The upper arm link of a vacuum robot is a hollow body, open below. This part closes it and joins it to the elbow. Elbow axis: (0, 0); wrist axis: (170, 0).

- Link body above: outline radius 82 at the elbow, 60 at the wrist, joined by tangents. Its 4 mm pins stand at (-67.1, 31.3) and (224.5, 0).
- Belt parts inside turn 5 mm above this part's underside.
- Elbow collar below: spigot 59.9 × 3 mm, M4 screws at radius 71.5. Those at 85°, 130°, 180°, 230° and 275° go on into the body; those at ±20° find no wall above and must hold here.
- Cover below: six M4 screws pass into the body's walls, at (73.4, ±67.6), (139.8, ±58.9) and (214.6, ±31.3).
- Air from the body must reach a 40 mm filter in the cover at (150, 0).
- A 6 mm setting pin passes at (100, 63).
- Stop torque: 85 N m. 200 a year.

With belt parts turning 5 mm above the underside, the plate can be 4 mm thick and keep 1 mm clear. It is routed from aluminium plate of that thickness, so neither face needs machining. The outline follows the body.

A 60 mm hole centres it on the collar's spigot. Five collar screws pass through 4.5 mm holes into the body. The two at ±20° have M4 threads in the plate itself: 4 mm holds nearly six turns of 0.7 mm pitch. Shared by seven screws at 71.5 mm radius, 85 N m is about 170 N each.

Two pins locate the body. A 4.03 mm hole fixes its position near the elbow, and a 4.2 mm hole at the wrist end sets only its direction, so small errors in spacing do not bind.

A slot 104 mm long and 60 mm wide opens the body to the cover and its filter. It spans the filter's full width. A 6.6 mm hole passes the setting pin freely.

The model, in FreeCAD:

```python
"""Upper link plate."""

import math

import FreeCAD as App
import Part
from FreeCAD import Vector

UPPER_LINK = 170
SLIP = 0.03
LOOSE = 0.2
CLEARANCE = {3: 3.4, 4: 4.5, 5: 5.5, 6: 6.6, 8: 9}


def polar(r, angle, at=(0, 0)):
    return at[0] + r * math.cos(math.radians(angle)), at[1] + r * math.sin(math.radians(angle))


def both_sides(*points):
    return [(x, side * y) for x, y in points for side in (1, -1)]


LINK_PLATE_T = 4
LINK_SCREW_IN = 5.5
MASTER_D = 6
ELBOW_MASTER = (100, 63)  # here the setting pin drops through the upper link into the lower link when the arm is folded
COLLAR_PILOT_D = 60
COLLAR_LONG_SCREWS = [polar(71.5, a) for a in (85, 130, 180, 230, 275)]
COLLAR_SHORT_SCREWS = both_sides(polar(71.5, 20))
UPPER_R = 82
WRIST_R = 60
UPPER_OPENING = (104, 208, 60)
WRIST = (UPPER_LINK, 0)
LINK_DOWELS = [polar(74, 155), polar(WRIST_R - LINK_SCREW_IN, 0, WRIST)]  # the first locates the link on its plate, the second clocks it
UPPER_TAPER = math.degrees(math.asin((UPPER_R - WRIST_R) / UPPER_LINK))
UPPER_COVER_SCREWS = both_sides(*(polar(run, -UPPER_TAPER, polar(UPPER_R - LINK_SCREW_IN, 90 - UPPER_TAPER)) for run in (64, 131)), polar(WRIST_R - LINK_SCREW_IN, 35, WRIST))


def plain_hole(d, depth, x, y):
    return Part.makeCylinder(d / 2, depth, Vector(x, y, 0))


def round_ended(a, b, right, c, d, left):
    """A face with straight sides a-b and c-d, and round ends through right and left."""
    a, b, right, c, d, left = [Vector(x, y, 0) for x, y in (a, b, right, c, d, left)]
    return Part.Face(Part.Wire([
        Part.LineSegment(a, b).toShape(),
        Part.Arc(b, right, c).toShape(),
        Part.LineSegment(c, d).toShape(),
        Part.Arc(d, left, a).toShape(),
    ]))


def slot_outline(start, end, width):
    r = width / 2
    return round_ended((start + r, r), (end - r, r), (end, 0), (end - r, -r), (start + r, -r), (start, 0))


def taper_outline(r0, r1, length):
    """Two round ends joined by their tangents."""
    angle = 90 - math.degrees(math.asin((r0 - r1) / length))
    a, b, c, d = polar(r0, angle), polar(r1, angle, (length, 0)), polar(r1, -angle, (length, 0)), polar(r0, -angle)
    return round_ended(a, b, (length + r1, 0), c, d, (-r0, 0))


plate = taper_outline(UPPER_R, WRIST_R, UPPER_LINK).extrude(Vector(0, 0, LINK_PLATE_T))
plate = plate.cut(slot_outline(*UPPER_OPENING).extrude(Vector(0, 0, LINK_PLATE_T)))
for d, points in ((COLLAR_PILOT_D, [(0, 0)]), (CLEARANCE[4], COLLAR_LONG_SCREWS + UPPER_COVER_SCREWS), (4, COLLAR_SHORT_SCREWS),
                  (4 + SLIP, LINK_DOWELS[:1]), (4 + LOOSE, LINK_DOWELS[1:]), (CLEARANCE[MASTER_D], [ELBOW_MASTER])):
    for x, y in points:
        plate = plate.cut(plain_hole(d, LINK_PLATE_T, x, y))

result = plate
Part.show(result)
```
